- Upper half of a drone's right flap: it gives the air surface and, with a lower half and the tube inside, the flap's stiffness in twist.
- Hinge line is x = 0, aft positive; y counts from the aircraft's middle along the wing.
- The flap runs from y 320 to 2,533. Outside, its nose radius round the hinge falls from 34 to 22.5 mm; the trailing edge lies 315 mm aft inboard and 200 mm outboard, with flat sides between.
- It is glued to four ribs, at y 323, 949, 1,700 and 2,530, and meets the lower half at nose and trailing edge.
- A fixed wing rib, 4.8 mm thick, reaches into the nose at y 1,420 to steady the flap's tube, 5 mm past the hinge line. The flap turns 30° down round it.
- Drive torque of 111 N m enters at y 949.
- One for each of six aircraft a year.

Twist sets the stress. At the driven rib the two halves enclose about 10,200 mm², so 111 N m gives 111,000 / (2 x 10,200) = 5.4 N/mm. In 0.46 mm sheet that is 12 MPa. The metal bears that easily, but the flat sides, 280 mm wide there and 750 mm long to the next rib, buckle in shear at about 1 MPa, and at the notch the box is open. So the skins can't be counted on for the full torque. The flap's tube, 38.1 x 1.2 mm and glued to the same ribs, can take it alone: 111,000 / (2 x 1,069 x 1.2) = 43 MPa, well within 6061-T6. Under full load the sides wrinkle and the outer end lags by about 2°, which a flap can spare. To stay flat the sheet would have to be about 1 mm thick, and most of the skin's mass sits behind the hinge; thinner sheet than 0.46 mm dents in handling.

The flat side needs no forming, but the nose is a quarter round whose radius changes along 2.2 m. Stretching 6061 over a form block gives both in one pull. The block is a cheap single-sided tool, which suits six a year; a matched pair of dies would not.

The wing rib needs a way in, so the nose is notched at y = 1,420. The notch is 10.8 mm wide, 3 mm to spare on each side, and ends 27 mm behind the hinge, clear of the rib over the whole travel. The long edges are trimmed 0.09 mm short of the middle plane, for the glued butt with the lower half.

At the nose that butt is only as wide as the sheet, 0.46 mm, and on its own slight bending between the ribs would open it. So four strips of the same sheet, bent to the nose, are glued inside this half before it goes onto the ribs, and the lower half is glued over them. They reach 8 mm to each side of the middle plane: even 5.4 N/mm puts only 5.4 / 8 = 0.7 MPa on that glue. At 10 mm their lower edges would have no room to pass the flap's tube at the outer end; at 8 mm they clear it by 0.9 mm. They stop 6 mm from the middle of each rib and of the notch. The model draws the strips in one with this half, and leaves 0.12 mm for the glue under the lower one.

The model, in CadQuery:

```python
"""Right flap upper skin."""

import math
import cadquery as cq

BOND = 0.12  # glue line under a skin
BUTT = 0.09  # what a skin is trimmed short of a bonded seam
MEDIUM = 4.76
THICK = 6.35
SURFACE_SKIN = 0.46
RIB = MEDIUM
SURFACE_RIB = THICK
HINGE_GAP = 4.1
STRIP_REACH, STRIP_END = 8, 6  # the strips behind the nose seam: height on each half, and distance from the middle of a rib or notch
PANEL_SPAN, PANEL_TRAIL = (311, 2600), (316, 197)
SERVO_HEIGHT = 90
ARM_STANDOFF = 3
WING_RIBS = [PANEL_SPAN[0] + RIB / 2, 850, 1420, 1980, 2540]
HINGES, NOSE = (WING_RIBS[0], WING_RIBS[4]), (34, 22.5)
SERVO_RIB = WING_RIBS[1]
FLAP_RIB = 1700
FORK = WING_RIBS[2]  # the rib that steadies the flap's tube between the hinges
FAR = 1000


def blend(pair, span, place):
    return pair[0] + (pair[1] - pair[0]) * (place - span[0]) / (span[1] - span[0])


def surface_sizes(y):
    """The nose radius and the chord behind the hinge."""
    return blend(NOSE, HINGES, y), blend(PANEL_TRAIL, PANEL_SPAN, y)


def flank(y, inset):
    """The nose radius, and the unit normal of the flat flank that runs from it to the trailing edge."""
    radius, chord = surface_sizes(y)
    return radius - inset, (radius / chord, math.sqrt(1 - (radius / chord) ** 2))


def surface_body(inset):
    """The upper half, which runs on a little past the parting plane."""
    sections = []
    for y in (HINGES[0] - 20, HINGES[1] + 20):
        r, (aft, up) = flank(y, inset)
        sections.append(
            cq.Workplane("XZ", origin=(0, y, 0))
            .moveTo(-r, 0)
            .threePointArc((-0.6 * r, 0.8 * r), (r * aft, r * up))
            .lineTo((r + 3 * up) / aft, -3)
            .lineTo(-r, -3)
            .close()
            .val()
        )
    return cq.Workplane(obj=cq.Solid.makeLoft(sections, True))


def strip_section(y):
    """A nose strip: its upper part runs into this skin, in place of the glue; its lower part leaves room for the glue under the other half."""
    radius = surface_sizes(y)[0]

    def on_round(inset, z):
        return -math.sqrt((radius - inset) ** 2 - z**2), z

    upper, lower, back = SURFACE_SKIN / 2, SURFACE_SKIN + BOND, 2 * SURFACE_SKIN + BOND
    return (
        cq.Workplane("XZ", origin=(0, y, 0))
        .moveTo(*on_round(upper, STRIP_REACH))
        .threePointArc(on_round(upper, (STRIP_REACH + 1) / 2), on_round(upper, 1))
        .lineTo(*on_round(lower, 1))
        .threePointArc(on_round(lower, (1 - STRIP_REACH) / 2), on_round(lower, -STRIP_REACH))
        .lineTo(*on_round(back, -STRIP_REACH))
        .threePointArc(on_round(back, 0), on_round(back, STRIP_REACH))
        .close()
        .val()
    )


root, tip = HINGES[0] + RIB / 2 + HINGE_GAP, HINGES[1] - RIB / 2 - HINGE_GAP
room = cq.Workplane("XY").box(2 * FAR, tip - root, 200 - 2 * BUTT, centered=(True, False, False)).translate((0, root, BUTT))
skin = surface_body(0).intersect(room).cut(surface_body(SURFACE_SKIN))

# The notch in the nose for the fork
fork_radius = round(surface_sizes(FORK)[0])
notch = cq.Workplane("XY").box(1.6 * fork_radius + 20, RIB + 6, 200).edges("|Z").fillet(3.5)
skin = skin.cut(notch.translate((-0.2 * fork_radius, FORK, 0)))

# The strips that back the nose seam between the ribs and notches
arm_place = SERVO_RIB + RIB / 2 + SERVO_HEIGHT + ARM_STANDOFF + THICK / 2  # the middle of the servo's arm, and of the horn, along the span
places = [root + SURFACE_RIB / 2, arm_place, FORK, FLAP_RIB, tip - SURFACE_RIB / 2]
for start, end in zip(places, places[1:]):
    sections = [strip_section(y) for y in (start + STRIP_END, end - STRIP_END)]
    skin = skin.union(cq.Workplane(obj=cq.Solid.makeLoft(sections, True)))

result = skin
```
